Users of a robot check that its forearm stands at zero roll by dropping a 4 mm gauge pin through two marks. One mark is a 4 mm slot in the turning tube. This part carries the other. X runs forward from the elbow's front face, and Y is measured from the middle.

- The seat is flat, on top of the elbow behind X 0, 76 mm above the roll axis.
- It has two M4 threads at X −14, Y ±7.
- Two 4 mm dowels at X −5, Y ±11 stand 8 mm out of the seat.
- A fixed ring of 75 mm radius lies in front of the elbow, up to X 42.
- The tube has 66 mm radius. Its slot runs from X 51 to 59.
- After removal, the mark must come back to the same place.
- It gets knocked, and users may lean on it.
- 300 a year.

The mark has to reach out over a ring and still return to its place, so I make a thick flat plate located by the dowels. The screws only hold it down.

It is 12 mm S235, laser-cut and blackened. The plate runs from X −21 to 56, 46 mm wide at the seat and 22 mm at the tip, strongest where it is clamped. It passes 1 mm above the ring.

One dowel enters a reamed hole. The other enters a slot 1 mm longer than the dowel, across the plate, so small errors in spacing can't jam it. Both are blind, which shuts the dowels in. The notch at the tip is 4 mm wide and 4 mm deep, right above the tube's slot. Hole, slot and notch are cut in one set-up, because their relation is the accuracy of the part. The screw heads sink 4.5 mm, out of the way of knocks.

The part in build123d (millimetres):

```python
"""Zero pointer. X = 0 lies 50 mm behind the elbow's front face, and the plate stands on its seat at Z = 0."""

import math
from typing import NamedTuple
from build123d import *

LEAD_IN = 0.5  # chamfer at every seat and spigot
RAMP, RAMP_ANGLE = 2, 30  # longer lead-in of a seat that an O-ring enters
RAMP_W = RAMP * math.tan(math.radians(RAMP_ANGLE))
CLAMP_GAP = 0.2
PITCH = {3: 0.5, 4: 0.7, 5: 0.8, 6: 1, 8: 1.25, 10: 1.5, 12: 1.75, 16: 2}  # ISO 261 coarse
CLEAR = {3: 3.4, 4: 4.5, 5: 5.5, 6: 6.6, 8: 9, 10: 11, 16: 18}
GROOVE_W = 2.8
DOWEL_FLOAT = 0.5  # each way in the slot for a dowel that only clocks a piece, which a pilot or another dowel centres
MARK_W, MARK_DEEP = 4, 3  # zero marks: a slot on each side of a joint, which line up for a 4 mm gauge
MARK_DOWEL = (4, 16)  # ISO 8734, m6 in H7, shut in between blind holes: two locate the zero pointer
MARK_DOWEL_HOLE = (MARK_DOWEL[0], 7.1)  # with the reamer's run-out it takes half the dowel
POINTER_X, POINTER_W, POINTER_T = (29, 106), (46, 22), 12


def polar(r, angle):
    return r * math.cos(math.radians(angle)), r * math.sin(math.radians(angle))


def grid(w, h, x=0, y=0):
    return [(x + i * w / 2, y + j * h / 2) for i, j in ((1, 1), (-1, 1), (-1, -1), (1, -1))]


def facing(way, x=0, y=0, z=0):
    """The plane at x, y, z that looks along "+X", "-Y" and so on."""
    out = Vector(*[float(way[0] + "1") * (way[1] == k) for k in "XYZ"])
    return Plane((x, y, z), x_dir=(0, 0, 1) if way[1] == "X" else (1, 0, 0), z_dir=out)


def outline(points, plane=Plane.XY):
    """A face through the points; a third number rounds that corner."""
    with BuildSketch(plane) as sketch:
        with BuildLine():
            Polyline(*[p[:2] for p in points], close=True)
        make_face()
        for p in points:
            if len(p) > 2 and p[2]:
                fillet(sketch.vertices().sort_by_distance((*p[:2], 0))[0], p[2])
    found = sketch.sketch.face()
    return found if found.normal_at().dot(plane.z_dir) > 0 else -found


def chamfered(profile):
    """A turned profile of (diameter, z) as points (radius, z); a third number chamfers that corner."""
    points, found = [Vector(p[0] / 2, p[1]) for p in profile], []
    for k, p in enumerate(profile):
        sides = (points[k - 1], points[(k + 1) % len(points)]) if len(p) > 2 else ()
        found += [points[k] + (side - points[k]).normalized() * p[2] for side in sides] or [points[k]]
    return [(p.X, p.Y) for p in found]


def spin(profile, plane=Plane.XY, mode=Mode.ADD):
    """Revolves a turned profile about the plane's normal."""
    section = outline(chamfered(profile), Plane(plane.origin, x_dir=plane.x_dir, z_dir=-plane.y_dir))
    return revolve(section, Axis(plane.origin, plane.z_dir), mode=mode)


def rod(d, z0, z1, plane=Plane.XY, points=((0, 0),), mode=Mode.ADD):
    with Locations(*[plane.location * Pos(x, y, (z0 + z1) / 2) for x, y in points]):
        Cylinder(d / 2, abs(z1 - z0), mode=mode)


class Cut(NamedTuple):
    """A machined feature. Its face looks out of the metal."""

    name: str
    kind: str  # face, pocket, slot (from its first point to its second), seat, bore, groove (for an O-ring; d is its inner wall), sink, recess (ends in a drill's point), drill, ream, ream blind, tap, tap through
    face: Plane
    d: float  # a pocket: (length, width, corner radius)
    depth: float  # face and pocket: how far above the face the metal is taken away
    points: tuple = ((0, 0),)
    pitch: float = 0  # of a fine thread
    boss: float = 0  # diameter that a face leaves standing in its middle
    ramp: bool = False  # a seat that an O-ring enters

    def at(self, lift=0):
        return [self.face.location * Pos(x, y, lift) for x, y in self.points]

    def from_behind(self):
        """The same through holes, entered from their far end."""
        return self._replace(face=Plane(self.face.location * Pos(0, 0, -self.depth) * Rot(180, 0, 0)), points=[(x, -y) for x, y in self.points])


def machine(cuts):
    """Takes the machined features away from the part that is being built."""
    for cut in cuts.values():
        if cut.kind == "pocket":
            for x, y in cut.points:
                extrude(outline([(*p, cut.d[2]) for p in grid(*cut.d[:2], x, y)], cut.face), cut.depth, mode=Mode.SUBTRACT)
        elif cut.kind == "slot":
            with BuildSketch(cut.face) as slot:
                SlotCenterPoint(Vector(*cut.points[0]) / 2 + Vector(*cut.points[1]) / 2, cut.points[1], cut.d)
            extrude(slot.sketch, cut.depth, dir=-cut.face.z_dir, mode=Mode.SUBTRACT)
        elif cut.boss:
            spin([(cut.boss, 0), (cut.d, 0), (cut.d, cut.depth), (cut.boss, cut.depth)], cut.face, Mode.SUBTRACT)
        elif cut.kind == "face":
            rod(cut.d, 0, cut.depth, cut.face, cut.points, Mode.SUBTRACT)
        elif cut.kind == "seat":
            long, wide = (RAMP, RAMP_W) if cut.ramp else (LEAD_IN, LEAD_IN)
            spin([(0, -cut.depth), (cut.d, -cut.depth), (cut.d, -long), (cut.d + 2 * wide, 0), (0, 0)], cut.face, Mode.SUBTRACT)
        elif cut.kind == "groove":
            spin([(cut.d, 0), (cut.d + 2 * GROOVE_W, 0), (cut.d + 2 * GROOVE_W, -cut.depth), (cut.d, -cut.depth)], cut.face, Mode.SUBTRACT)
        elif cut.kind == "recess":
            for at in cut.at():
                spin([(0, -cut.depth - 0.3 * cut.d), (cut.d, -cut.depth), (cut.d, 0), (0, 0)], Plane(at), Mode.SUBTRACT)
        else:
            rod(cut.d, -cut.depth, 0, cut.face, cut.points, Mode.SUBTRACT)
            if cut.kind == "tap":
                pitch = cut.pitch or PITCH[cut.d]
                rod(tap_drill(cut.d, pitch), -cut.depth - 3 * pitch, 0, cut.face, cut.points, Mode.SUBTRACT)
            elif cut.kind == "ream blind":  # the reamer's and the drill's run-out
                for d, past in ((cut.d, 1), (cut.d - 0.2, 2)):
                    rod(d, -cut.depth - past, 0, cut.face, cut.points, Mode.SUBTRACT)


def tap_drill(d, pitch):
    return round(d - pitch + 0.01, 1)


def named(*cuts):
    return {cut.name: cut for cut in cuts}


def zero_mark(name, face, angle, r0, r1, depth=MARK_DEEP):
    return Cut(name, "slot", face, MARK_W, depth, [polar(r0, angle), polar(r1, angle)])


POINTER_SCREWS, POINTER_DOWELS = [(POINTER_X[0] + 7, y) for y in (-7, 7)], [(POINTER_X[0] + 16, y) for y in (-11, 11)]
POINTER_CORNERS = [(POINTER_X[k], side * POINTER_W[k] / 2, 2) for k, side in ((0, -1), (1, -1), (1, 1), (0, 1))]
POINTER_CUTS = named(
    Cut("head room", "sink", facing("+Z", z=POINTER_T), 8, 4.5, POINTER_SCREWS),
    Cut("screws", "drill", facing("+Z", z=POINTER_T - 4.5), CLEAR[4], POINTER_T - 4.5, POINTER_SCREWS),
    Cut("dowel", "ream blind", facing("-Z"), *MARK_DOWEL_HOLE, POINTER_DOWELS[:1]),
    Cut("dowel slot", "slot", facing("-Z"), MARK_DOWEL[0], MARK_DOWEL[1] / 2 + CLAMP_GAP, grid(0, 2 * DOWEL_FLOAT, *POINTER_DOWELS[1])[1:3]),
    zero_mark("mark 4", facing("-Z"), 0, POINTER_X[1] - 2, POINTER_X[1] + 3, POINTER_T),
)
corners = POINTER_CORNERS
t = POINTER_T
cuts = POINTER_CUTS
windows = ()

with BuildPart() as piece:
    extrude(outline(corners), t)
    for window in windows:
        extrude(outline(window), t, mode=Mode.SUBTRACT)
    machine(cuts)

result = piece.part
```
